Four of these posts carry the corners of a chromed pull-out bin frame, 240,000 a year. Take the cabinet floor and the unit's centre plane as datums. At the foot, the post bears outward on a slide face 108.4 mm from the centre plane; an M4 screw comes through the slide from outside, 25.5 mm up. Up to two 5 mm wires, with weld collars 6 mm across, butt against the foot's inside, 6.5 mm before and behind the screw axis. The slide's fixed part reaches up to 48 mm and inward to 112 mm. Higher up, the post meets rails and a handle centred 112.5 mm from the centre plane, and a bucket's side stands 110 mm from that plane. The bucket's collar hangs at 446 mm and may sag 2 mm. Each post takes 37.5 N forward at 433 mm, in a damp cupboard.

The foot and the top lie in different planes, 5.6 mm apart, so the post is a flat bar with a crank. I use 20 x 3 mm S355, cropped and bent, then chromed with the welded frame.

The 20 mm width has two reasons. The wire collars span 19 mm across the foot, and the pull bends the bar on edge: 37.5 N x 407 mm over 200 mm³ is 76 MPa.

The crank is two 15° bends at 8 mm centreline radius. It starts 43 mm above the floor, so the bar has moved out only about 1 mm at the top of the slide and stays clear of it.

The post runs from 13 to 443 mm, which leaves 3 mm under the collar. The screw hole is tapped straight into the bar: 3 mm gives 4.3 turns of M4, so no nut is needed. It sits 17 mm from the bend, and is tapped after welding so that heat does not spoil the thread.

CAD program (FreeCAD, mm):

```python
"""Upright. The origin is the middle of the foot's lower end, 13 mm above the cabinet floor and 106.9 mm from the unit's centre plane; +X points outward, +Z up."""

from math import cos, radians, sin, tan
import FreeCAD as App
import Part
from FreeCAD import Vector

HEIGHT, WIDTH = 485, 248
COLLAR_H = 39
COLLAR_GAP = 3
STEP_Z = HEIGHT - COLLAR_H
STRAP_T = 2.5
SIDE_SPACE = 13.1  # the middle of the 12.7 +0.8/-0 that such slides ask for
SLIDE_X = WIDTH / 2 - STRAP_T
SLIDE_Z = 25.5
BAR_W, BAR_T, BAR_EDGE, BEND_R = 20, 3, 0.5, 8
FRAME_W = 228
FOOT_Z, CRANK_Z, CRANK_ANGLE = 13, 44, 15
SCREW_D = 4
SIDE_X = (FRAME_W - BAR_T) / 2
FOOT_X = SLIDE_X - SIDE_SPACE - BAR_T / 2
FRAME_H = STEP_Z - COLLAR_GAP
CRANK_LEAD = BEND_R * tan(radians(CRANK_ANGLE / 2))
CRANK_RUN = (SIDE_X - FOOT_X) / sin(radians(CRANK_ANGLE))

crank = radians(CRANK_ANGLE)
crank_straight = CRANK_RUN - 2 * CRANK_LEAD
bend = Vector(BEND_R * (1 - cos(crank)), 0, BEND_R * sin(crank))
half_bend = Vector(BEND_R * (1 - cos(crank / 2)), 0, BEND_R * sin(crank / 2))

p0 = Vector(0, 0, 0)
p1 = Vector(0, 0, CRANK_Z - FOOT_Z - CRANK_LEAD)
p2 = p1 + bend
p3 = p2 + Vector(crank_straight * sin(crank), 0, crank_straight * cos(crank))
p4 = p3 + bend
p5 = p4 + Vector(0, 0, FRAME_H - CRANK_Z - CRANK_RUN * cos(crank) - CRANK_LEAD)

upright_path = Part.Wire([
    Part.LineSegment(p0, p1).toShape(),
    Part.Arc(p1, p1 + half_bend, p2).toShape(),
    Part.LineSegment(p2, p3).toShape(),
    Part.Arc(p3, p4 - half_bend, p4).toShape(),
    Part.LineSegment(p4, p5).toShape(),
])

bar_section = Part.makePlane(
    BAR_T - 2 * BAR_EDGE,
    BAR_W - 2 * BAR_EDGE,
    Vector(BAR_EDGE - BAR_T / 2, BAR_EDGE - BAR_W / 2, 0),
).makeOffset2D(BAR_EDGE).OuterWire

upright = upright_path.makePipeShell([bar_section], True, False, 1)

screw_hole = Part.makeCylinder(
    SCREW_D / 2, BAR_T, Vector(-BAR_T / 2, 0, SLIDE_Z - FOOT_Z), Vector(1, 0, 0)
)  # tapped M4
upright = upright.cut(screw_hole).removeSplitter()

result = upright
Part.show(result)
```
